In a block-built robot head that is stacked from its middle outward, a 3.2 mm layer is missing at four single-stud places. We need 200,000 pieces a year to fill it.

On the inner side a stud, 4.84 mm in diameter and 1.7 mm high, stands on a flat face. On the outer side, 3.2 mm away, lies the open end of a brick, whose square opening is 4.8 mm wide. Both lie on one axis. Neighbouring columns may stand on an 8 mm pitch.

The piece has to hold in the stack by itself, come apart by hand, and look like the light grey bricks beside it.

It takes a stud on one side and offers one on the other. The body is 7.8 mm square, which leaves 0.2 mm to a neighbour at 8 mm pitch.

The underside has a 4.8 mm square opening, so the 4.84 mm stud is pinched at the middle of four walls, each 1.5 mm thick. These gripping faces are straight, without draft. The opening is 2 mm deep, so the 1.7 mm stud never bottoms, and that leaves a 1.2 mm roof. On top stands a stud of 4.84 mm with a small lead-in.

ABS suits such a light press fit: it is stiff, keeps its size and takes the bricks' colour. The injection mould parts at the underside. The outer walls lean by 0.6° so that the piece lets go of the steel.

The part in FreeCAD (millimetres):

```python
"""Plate 1x1. Its underside, z = 0, lies on the inner side and takes the stud there; +z points outward."""

import math
import FreeCAD as App
import Part
from FreeCAD import Vector

PITCH = 8
PLAY = 0.2  # between neighbouring pieces
CLUTCH = 0.04  # interference of a stud in its opening; the moulds hold these faces to 0.01
STUD, STUD_H = 4.8, 1.7
PLATE_H = 3.2
BRICK_WALL = 1.5
BRICK_ROOF = 1.2


def tan(degrees):
    return math.tan(math.radians(degrees))


def peg(diameter, start, end, lead=0.2):
    """A gripping stud with a lead-in at its tip."""
    shank = Part.makeCylinder(diameter / 2, end - lead - start, Vector(0, 0, start))
    tip = Part.makeCone(diameter / 2, diameter / 2 - lead, lead, Vector(0, 0, end - lead))
    return shank.fuse(tip)


length = 1
width = 1
height = PLATE_H

# makeWedge tapers along y, so the block is turned upright
x, y = (length * PITCH - PLAY) / 2, (width * PITCH - PLAY) / 2
lean = height * tan(0.6)
part = Part.makeWedge(-x, 0, -y, -y + lean, -x + lean, x, height, y, y - lean, x - lean)
part.rotate(Vector(0, 0, 0), Vector(1, 0, 0), 90)
part = part.makeChamfer(0.2, [e for e in part.Edges if e.CenterOfMass.z > height - 0.001])

inside_x, inside_y = 2 * (x - BRICK_WALL), 2 * (y - BRICK_WALL)
hollow = Part.makeBox(inside_x, inside_y, height - BRICK_ROOF, Vector(-inside_x / 2, -inside_y / 2, 0))
part = part.cut(hollow)

part = part.fuse(peg(STUD + CLUTCH, height, height + STUD_H, 0.15)).removeSplitter()

result = part
Part.show(result)
```
